- Stub axle for an aircraft's nose wheel, held at one end only.
- Datum: the flat face of the fork arm that it is fixed to.
- Fork: steel, 20 mm thick, with a reamed 20 mm hole.
- Wheel: 110 mm wide with a 31.75 mm bore, its middle 78 mm from the datum. It turns on its own sealed bearings.
- A KM6 lock nut with a locking insert, M30 × 1.5 and 7 mm high, keeps the wheel on.
- Worst load: 14 kN upward at the wheel's middle, when the strut bottoms.
- Must be removable with ordinary spanners.
- Outdoors, wet. 50 a year.

The axle is a cantilever, so I check where it is thinnest under load. At the wheel's inner face the 31.71 mm journal begins, 55 mm from the wheel's middle: 14 kN × 55 mm = 770 N m, or 246 MPa. Heat-treated 42CrMo4, which yields at about 650 MPa, carries that with margin, but not with a sharp inner corner there. Even with a tool's 0.2 mm radius, such a corner raises the stress about 3.5 times, to some 860 MPa, and repeated landings could start a crack. The corner therefore has a 1 mm radius, let into the collar's face so that the wheel still seats flat; the peak is then about 570 MPa. Everything but two flats is round, so it is turned from bar.

A 20 mm stub alone couldn't take the bending at the fork. A 45 mm collar therefore bears flat on the fork's face, and an M20 nut behind pulls it tight. Levering on the collar's edge, the load puts about 14 × 78/20.5 = 53 kN on the stub. Over its 313 mm² that is 170 MPa, but a 0.2 mm radius in the inner corner between stub and collar would raise the stress about 4 times, to some 680 MPa. This corner also has a 1 mm radius, let into the collar's face so that it still bears flat on the fork; the peak is then about 425 MPa. The collar is 23 mm long, which also sets the wheel's position.

The stub is plain for 18 mm inside the fork, then threaded. Flats 41 mm apart on the collar are for a spanner while the nut is tightened. An ordinary 41 mm spanner is about 14 mm thick and wouldn't go into flats 12 mm long, between the fork and the collar's full round, so they run the collar's whole 23 mm. The journal is 110.1 mm long, but its end is bevelled down to the thread, so the lock nut has no square shoulder to stop on. Turn it up to the wheel and then back by 24°, which leaves 0.1 mm of play; its insert holds it there. Zinc plating keeps rust off.

The model, in build123d:

```python
"""Nose axle."""

import math
from collections import namedtuple
from build123d import *

SLIP = 0.04
WHEEL_W = 110
AXLE_D = 31.75
FORK = 20
FORK_X = 78
Turned = namedtuple("Turned", "outside inside grooves threads reliefs", defaults=((), (), (), ()))  # steps are (d, from, to[, d at the end]), reliefs (d, z, way into the collar)
PITCH = {3: 0.5, 4: 0.7, 5: 0.8, 6: 1.0, 8: 1.25, 10: 1.5, 12: 1.75, 16: 2.0, 20: 2.5}
EDGE = 0.6  # lead-in on turned edges
RELIEF = 1  # radius of the inner corners beside a collar, let into its faces


def outline(points):
    """A polygon; a point's third number rounds its corner, and a list of points is a curve of arcs through them."""
    runs = []
    for before, p, after in zip((points[-1], *points), points, (*points[1:], points[0])):
        if isinstance(p, list):
            for a, b, c in zip(*([Vector(q) for q in p[k::2]] for k in range(3))):
                runs.append(Edge.make_three_point_arc(a, b, c) if (b - a).cross((c - a).normalized()).length > 0.02 else Edge.make_line(a, c))
        elif len(p) == 2:
            runs.append(Vector(p))
        else:
            at, a, b = Vector(p[:2]), before[-1] if isinstance(before, list) else before, after[0] if isinstance(after, list) else after
            u, v = (Vector(a[:2]) - at).normalized(), (Vector(b[:2]) - at).normalized()
            half = math.acos(u.dot(v)) / 2
            leg = p[2] / math.tan(half)
            runs.append(Edge.make_three_point_arc(at + u * leg, at + (u + v).normalized() * (p[2] / math.sin(half) - p[2]), at + v * leg))
    ends = [(r, r) if isinstance(r, Vector) else (r @ 0, r @ 1) for r in runs]
    edges = []
    for run, (_, a), (b, _) in zip(runs, ends, ends[1:] + ends[:1]):
        edges += [run] * isinstance(run, Edge) + ([Edge.make_line(a, b)] if (b - a).length > 1e-6 else [])
    face = Face(Wire(edges))
    return face if face.normal_at().Z > 0 else -face


def oblong(x0, x1, y0, y1, r=0):
    return outline([(x, y, r) if r else (x, y) for x, y in ((x0, y0), (x1, y0), (x1, y1), (x0, y1))])


def block(x=(-9000, 9000), y=(-9000, 9000), z=(-500, 5000)):
    return Solid.make_box(x[1] - x[0], y[1] - y[0], z[1] - z[0], Plane((x[0], y[0], z[0])))


def pilot_depth(hole):
    return hole.depth + 3 * PITCH[hole.d]


def drill(holes):
    """Cuts the holes in the part that is being built. Threads stand at their major diameter."""
    tools = []
    for h in holes:
        r, core = h.d / 2, (h.d - PITCH.get(h.d, 0)) / 2
        floor = [(r, h.depth), (0, h.depth)]
        if h.kind == "blind":
            floor = [(r, h.depth), (core, h.depth), (core, pilot_depth(h)), (0, pilot_depth(h) + 0.6 * core)]
        elif h.kind == "seat":
            floor = [(r, h.depth), (r - 0.1, h.depth), (r - 0.1, h.depth + 0.5), (0, h.depth + 0.5 + 0.6 * (r - 0.1))]
        tools.append(Plane(h.at, z_dir=h.along) * Solid.revolve(Plane.XZ * outline([(0, -3), (r, -3), *floor]), 360, Axis.Z))
    add(tools, mode=Mode.SUBTRACT)


def contour(rows, inside=False):
    """The (r, z) points of a stepped diameter, with a lead-in on each outer corner."""
    sharp = [p for d, z0, z1, *end in rows for p in ((d / 2, z0), ((end or [d])[0] / 2, z1))]
    way, out = -1 if inside else 1, []
    for k, (r, z) in enumerate(sharp):
        other = sharp[k + 1 if k % 2 else k - 1][0] if 0 < k < len(sharp) - 1 else r - way * 9
        step = way * (r - other)
        edge = EDGE if step > 2 * EDGE else step
        points = [(r - way * edge, z), (r, z + edge)] if k % 2 == 0 else [(r, z - edge), (r - way * edge, z)]
        out += points if step > EDGE else [(r, z)]
    return [p for p, q in zip(out, [(0, 0), *out]) if math.dist(p, q) > 1e-6]


def half_section(piece):
    """Half the section of a turned piece, in the XZ plane."""
    outer = contour(piece.outside)
    inner = contour(piece.inside, True) if piece.inside else [(0, outer[0][1]), (0, outer[-1][1])]
    reliefs = {(d / 2, z): [(d / 2, z), (d / 2 + RELIEF, z + way * RELIEF), (d / 2 + 2 * RELIEF, z)][::way] for d, z, way in piece.reliefs}
    face = outline([reliefs.get(p, p) for p in outer] + inner[::-1])
    for d, z0, z1 in piece.grooves:
        face = face.cut(oblong(d / 2, 500, z0, z1))
    return Plane.XZ * face.face()


def wheel_end(seat):
    """The journal of a 5.00-5 wheel, and the relief and thread for its KM6 nut."""
    end = seat + WHEEL_W + 0.1
    return ((AXLE_D - SLIP, seat, end), (30, end, end + 11)), ((27.6, end, end + 2.6),), (30, 1.5, end + 11, end + 1)


NOSE_SEAT = FORK_X - WHEEL_W / 2
NOSE_AXLE = Turned(((20, -FORK - 28, -FORK + 2), (19.97, -FORK + 2, 0), (45, 0, NOSE_SEAT), *wheel_end(NOSE_SEAT)[0]), (), wheel_end(NOSE_SEAT)[1],
                   ((20, 2.5, -FORK - 28, -FORK + 2), wheel_end(NOSE_SEAT)[2]), ((19.97, 0, 1), (AXLE_D - SLIP, NOSE_SEAT, -1)))
NOSE_AXLE_FLATS = (41, 0, NOSE_SEAT)  # across, from, to: the whole collar, so that an ordinary spanner goes in
piece = NOSE_AXLE
holes = ()
flats = NOSE_AXLE_FLATS

with BuildPart() as part:
    revolve(half_section(piece), Axis.Z)
    if flats:
        add([block(sorted((way * flats[0] / 2, way * 100)), z=flats[1:]) for way in (1, -1)], mode=Mode.SUBTRACT)
    if holes:
        drill(holes)

result = part.part
```
